Behind a motor's brake, live leads run close to a turning hub and shaft. This part keeps them apart and holds the socket where they end. Depth 0 is the brake's back plate, 45 mm across; angles are about the shaft.
- Turning: hub and circlip within 17.5 mm diameter to depth 1.75; then a 7 mm shaft. Cover it up to a wall at 21.25 with an 11.5 mm hole.
- Back plate: a 24 mm hole, to be covered, in which the brake disc's 23 mm boss turns 0.3 mm below the face; three screw heads, 4.5 mm across, at radius 19.5, 6°, 126°, 246°; M2.5 threads at 47° and 227°.
- Sleeved leads, 3 mm wide at radius 21, take up 36° about 300°, round ends included.
- Socket 7.4 x 17 x 15.8 mm, centred at x 10.3, from y -6 to 11, depth 4.35 to 20.15, with a 0.8 mm rail on each side, split at y 0 by a groove that narrows from 1.66 mm at the front to 1.38 mm at the back. Its plug is pushed in along -y.
- Surrounding bore 45 mm beyond depth 3.25. Flame-retardant, insulating, hot. 1,000 a year.

Disc, dome, tube and socket holder all lie along the shaft, so one moulding from a simple two-plate tool does the work of several pieces. PBT with 30% glass, grade V0, insulates, resists flame and stays stiff when warm.

A 1.5 mm flange covers the back plate. The dome clears the circlip by 0.85 mm, and the tube, 8.4 mm in bore at its end, runs 24 mm back into the wall's hole. No lead beside it can reach anything that turns.

Notches 4.8 mm wide fit round the three screw heads and so centre and clock the guard. Two screws hold it, and a gap in the rim lets the leads through.

A web from the tube to an outer wall is cut away where the socket sits, which leaves two tongues, 1.7 mm thick at the front. The socket slides on from behind and wedges, and the tongues take the push of the plug. Walls of 1.2 to 1.8 mm and 0.5° of draft suit the mould.

CAD program (CadQuery, mm):

```python
"""Lead guard. It closes the back of the brake, sheathes the shaft up into the hole of the wall behind and holds the leads' socket. z is the depth behind the back plate."""

import math
import cadquery as cq

CLEAR = {2.5: 2.7, 3: 3.4}


def polar(radius, angle):
    return (radius * math.cos(math.radians(angle)), radius * math.sin(math.radians(angle)))


LEAD_WAY_R = 21
LEAD_WAY_W = 3
LEAD_WAY_SPAN = 28
MOTOR_LEADS_ANGLE = 300
BRAKE_AT = 97.5
BRAKE_D = 45
BRAKE_BODY_L = 18
BRAKE_R = 19.5
SPACER_ANGLES = [(MOTOR_LEADS_ANGLE + 66 + 120 * k) % 360 for k in range(3)]
AIR_GAP = 0.15
BRAKE_PLATE_T = 2.8
DISC_T = 3
POLE_FACE_AT = BRAKE_AT + BRAKE_BODY_L
ARMATURE_AT = POLE_FACE_AT + AIR_GAP
DISC_AT = ARMATURE_AT + BRAKE_PLATE_T
FIXED_PLATE_AT = DISC_AT + DISC_T
GUARD_AT, GUARD_T, GUARD_WALL, GUARD_DOME_D, GUARD_DOME_L, GUARD_BORE, GUARD_L = FIXED_PLATE_AT + BRAKE_PLATE_T, 1.5, 1.2, 27, 3.8, 8.4, 24
GUARD_SCREWS = [polar(BRAKE_R, a) for a in (47, 227)]
GUARD_NOTCH_W = 4.8
MOULD_DRAFT, MOULD_R = 0.5, 0.5
TONGUE_T = 1.7
RAIL = 0.8
HOLDER_H = 10
SOCKET_X = 10.3
SOCKET_SIZE = (7.4, 17, 15.8)
GLANDS_AT = 136.5


def step_down(d, z, chamfer_size=0.3):
    return [(d, z - chamfer_size), (d - 2 * chamfer_size, z)]


LEAN = 2 * math.tan(math.radians(MOULD_DRAFT))  # on the diameter
GUARD_TUBE_D, GUARD_TAPER = GUARD_BORE + 2 * GUARD_WALL, LEAN * (GUARD_L - GUARD_DOME_L)
GUARD_OUTSIDE = [(BRAKE_D, 0), (BRAKE_D, GUARD_T), (GUARD_DOME_D + 2 * MOULD_R, GUARD_T), (GUARD_DOME_D, GUARD_T + MOULD_R), *step_down(GUARD_DOME_D - 0.1, GUARD_DOME_L, MOULD_R),
                 (GUARD_TUBE_D + GUARD_TAPER + 2 * MOULD_R, GUARD_DOME_L), (GUARD_TUBE_D + GUARD_TAPER, GUARD_DOME_L + MOULD_R), *step_down(GUARD_TUBE_D, GUARD_L)]
GUARD_INSIDE = [(GUARD_DOME_D - 2 * GUARD_WALL, 0), *step_down(GUARD_DOME_D - 2 * GUARD_WALL - 0.1, GUARD_DOME_L - GUARD_WALL), (GUARD_BORE + GUARD_TAPER + 2 * MOULD_R, GUARD_DOME_L - GUARD_WALL),
                (GUARD_BORE + GUARD_TAPER, GUARD_DOME_L - GUARD_WALL + MOULD_R), (GUARD_BORE, GUARD_L)]


def turned(outline):
    """The solid between a turned outline and the axis."""
    points = [(0, outline[0][1]), *[(d / 2, z) for d, z in outline], (0, outline[-1][1])]
    return cq.Workplane("XZ").polyline(points).close().revolve(360, (0, 0, 0), (0, 1, 0))


def lead_way_sketch(angle, z, width=LEAD_WAY_W, radius=LEAD_WAY_R):
    start, end = angle - LEAD_WAY_SPAN / 2, angle + LEAD_WAY_SPAN / 2
    inner, outer = radius - width / 2, radius + width / 2

    def cap(at, towards):
        (x, y), (dx, dy) = polar(radius, at), polar(width / 2, towards)
        return (x + dx, y + dy)

    return (
        cq.Workplane("XY", origin=(0, 0, z))
        .moveTo(*polar(inner, start))
        .threePointArc(polar(inner, angle), polar(inner, end))
        .threePointArc(cap(end, end + 90), polar(outer, end))
        .threePointArc(polar(outer, angle), polar(outer, start))
        .threePointArc(cap(start, start - 90), polar(inner, start))
        .close()
    )


def rim_notches_sketch(width, angles):
    """Notches from the brake's screw circle out through its rim."""
    return cq.Workplane("XY").polarArray(BRAKE_R + width / 2, angles[0], 360, len(angles)).slot2D(2 * width, width)


SOCKET_FROM = GLANDS_AT - SOCKET_SIZE[2] / 2 - GUARD_AT

wall_x, end = SOCKET_X + SOCKET_SIZE[0] / 2 + RAIL + 0.2, SOCKET_FROM + SOCKET_SIZE[2]

# the wall that stiffens the outer tongue
wall = (
    cq.Workplane("XY", origin=(wall_x + GUARD_T / 2, 0, GUARD_T))
    .slot2D(HOLDER_H, GUARD_T, 90)
    .extrude(end - GUARD_T, taper=MOULD_DRAFT)
)
# a web from the tube to that wall; the socket's slot leaves the two tongues of it
web = (
    cq.Workplane("XY", origin=(0, 0, GUARD_T))
    .rect(wall_x + GUARD_T / 2, TONGUE_T + LEAN * (SOCKET_FROM - GUARD_T), centered=(False, True))
    .extrude(end - GUARD_T, taper=MOULD_DRAFT)
)
socket = (
    cq.Workplane("XY", origin=(SOCKET_X, 0, SOCKET_FROM))
    .rect(SOCKET_SIZE[0] + 0.1, HOLDER_H)
    .extrude(SOCKET_SIZE[2], taper=-MOULD_DRAFT)
)
screw_holes = cq.Workplane("XY").pushPoints(GUARD_SCREWS).circle(CLEAR[2.5] / 2).extrude(GUARD_L)

guard = (
    turned(GUARD_OUTSIDE)
    .union(wall)
    .union(web)
    .cut(socket)
    .cut(turned(GUARD_INSIDE))
    .cut(rim_notches_sketch(GUARD_NOTCH_W, SPACER_ANGLES).extrude(GUARD_T))  # the back plate's three screw heads centre and clock it
    .cut(lead_way_sketch(MOTOR_LEADS_ANGLE, 0, 2 * LEAD_WAY_W, LEAD_WAY_R + LEAD_WAY_W / 2).extrude(GUARD_T))
    .cut(screw_holes)
)

result = guard
```
